At the front of a rubber extruder's barrel we need a cap that holds the outlet nipple and carries the guard. Quantity: 1,200 a year.

The barrel's front face is zero. The barrel is 50 mm across and has three M5 threads at radius 18.75 mm, at 30, 150 and 270° from the left over the top, seen from behind. They take screws 12 mm deep.

A liner's flange, 26 mm across, stands 3 mm out of that face. The nipple has an M20 × 1.5 stud, whose end must press on the flange to seal. Its shoulder then lies at 16.5 mm, so the cap has to end before that.

The guard is a steel tube of 57 mm outside and 54.6 mm inside, and ends at 4 mm. It stays on the cap for good, and both come off together for service.

Rubber pressure pulls the nipple forward with 2 kN. The barrel reaches 120 °C.

Pressure has to go from the nipple's thread into three screws, and the thin guard must be welded on. S235 does both. The cap is turned from both sides and powder coated with the guard.

It is 16 mm long, 0.5 mm short of the nipple's shoulder. A recess 26.2 mm wide and 3.2 mm deep clears the front of the liner's flange by 0.2 mm. So the cap rests on the barrel, and the nipple's end on the flange. That leaves 12.8 mm for the M20 thread.

The 54.2 mm spigot enters the guard for 4 mm, and a 57 mm rim stops it flush for the weld. From there the cap tapers to 36 mm.

The screws sit in 9.5 mm counterbores with 8 mm of steel under the heads, so a stock M5 × 20 reaches the 12 mm asked for. They hold the nipple's tightening as well as the rubber's 2 kN. At 20 N m the nipple presses on the flange with about 20 ÷ (0.2 × 0.02) = 5 kN, which keeps the seal shut. Each screw then carries at most (5 + 2) ÷ 3 = 2.3 kN, or 164 MPa over its 14.2 mm². Tightened to 5 N m, each clamps with about 5 kN, so the cap stays on the barrel. That is 350 MPa, and a class 8.8 screw yields at 640 MPa.

CAD program (CadQuery, mm):

```python
"""Front cap."""

from math import cos, radians, sin
import cadquery as cq

CAP_X = 375
GUARD_X = 256
SCREW_R = 18.75
CAP_SCREW_ANGLES = (30, 150, 270)
LINER_FLANGE_D = 26
LINER_FLANGE_L = 3
GUARD_D, GUARD_L = 57, 123
CAP_L, CAP_RIM_L, CAP_FACE_D = 16, 3.5, 36
CAP_SPIGOT_D, CAP_SPIGOT_L = 54.2, GUARD_X + GUARD_L - CAP_X
CAP_RECESS_D, CAP_RECESS_L = LINER_FLANGE_D + 0.2, LINER_FLANGE_L + 0.2
CAP_SCREW_GRIP, COUNTERBORE_D = 8, 9.525
STUD_D = 20


def polar(radius, angle):
    return radius * cos(radians(angle)), radius * sin(radians(angle))


cap = (
    cq.Workplane("XY")
    .polyline([
        (0, CAP_RECESS_D / 2),
        (CAP_RECESS_L, CAP_RECESS_D / 2),
        (CAP_RECESS_L, STUD_D / 2),
        (CAP_L, STUD_D / 2),
        (CAP_L, CAP_FACE_D / 2),
        (CAP_SPIGOT_L + CAP_RIM_L, GUARD_D / 2),
        (CAP_SPIGOT_L, GUARD_D / 2),
        (CAP_SPIGOT_L, CAP_SPIGOT_D / 2),
        (0.5, CAP_SPIGOT_D / 2),
        (0, CAP_SPIGOT_D / 2 - 0.5),
    ])
    .close()
    .revolve(360, (0, 0, 0), (1, 0, 0))
    .copyWorkplane(cq.Workplane("YZ", origin=(CAP_L, 0, 0)))
    .pushPoints([polar(SCREW_R, a) for a in CAP_SCREW_ANGLES])
    .cboreHole(5.5, COUNTERBORE_D, CAP_L - CAP_SCREW_GRIP)
)

result = cap
```
